Behind the planets of a robot's joint drive, a plate closes the carrier and holds the rear ends of four 8 mm planet pins. Eighteen are needed a year. From the drive's axis, the pins are on a 26 mm radius at 0°, 90°, 180° and 270°. Four carrier posts stand between them, with M4 threads at 29.8 mm radius. Two of the posts, at 45° and 225°, also have 4 mm dowel holes at 22.3 mm. A sun gear 27.2 mm across passes through the middle. The plate turns inside a cover of 72 mm bore, whose floor is 3.4 mm behind the posts' ends. At the peak each pin pushes its end with 1 kN, all four in the same sense round the axis. The pins must stay parallel to the axis.

All four pins push the same way round, so the plate must pass 4 × 1 × 26 = 104 N m into the posts. If the two dowels took it alone, each would carry 104 / (2 × 0.0223) = 2.3 kN, or 194 MPa on a hole in 3 mm plate. 7075 yields at about 500.

The plate is a 3 mm disc of 70 mm, laser-cut. It leaves 1 mm round the edge and 0.4 mm behind. The M4 screws are countersunk, because a raised head would hit the cover. The 30 mm centre hole clears the sun by 1.4 mm a side.

A laser doesn't place holes well enough for parallel pins. So the plate is first screwed to its carrier, and the pin and dowel holes are then drilled and reamed through both. Plate and carrier get the same number and stay a pair. Both numbers are marked at the same post, because the plate would also go on half a turn round, and there its holes are no longer in line with the carrier's.

CAD program (CadQuery, mm):

```python
"""Carrier plate. z is the drive's axis and points to the front; the posts end at z = -25, and the plate lies behind them."""

import cadquery as cq

CLEAR = {2.5: 2.9, 3: 3.4, 4: 4.5, 5: 5.5, 6: 6.6, 8: 9}
SUNK_HEAD = 2.24  # ISO 10642, in diameters
MODULE = 1
SUN = 26
WHEEL = 26
PLANETS = 4
ORBIT = MODULE * (SUN + WHEEL) / 2
NEEDLES = (8, 12, 10)  # the planets' needle bearings, HK0810: bore, outside, width; the bore is the pins' diameter
CARRIER_BACK = -25
CARRIER_R = 34
CARRIER_PLATE = 3
POST_ORBIT, POST_DOWEL_ORBIT = 29.8, 22.3


def make_carrier_plate():
    """Its pin and dowel holes are reamed in line with its carrier's, and the two stay a pair."""
    return (
        cq.Workplane("XY", origin=(0, 0, CARRIER_BACK - CARRIER_PLATE))
        .circle(CARRIER_R + 1)
        .circle(30 / 2)
        .extrude(CARRIER_PLATE)
        .faces(">Z")
        .workplane()
        .polarArray(ORBIT, 0, 360, PLANETS)
        .hole(NEEDLES[0])
        .faces(">Z")
        .workplane()
        .polarArray(POST_DOWEL_ORBIT, 180 / PLANETS, 360, PLANETS // 2)
        .hole(4)
        .faces("<Z")
        .workplane()
        .polarArray(POST_ORBIT, 180 / PLANETS, 360, PLANETS)
        .cskHole(CLEAR[4], SUNK_HEAD * 4, 90)
    )


result = make_carrier_plate()
```
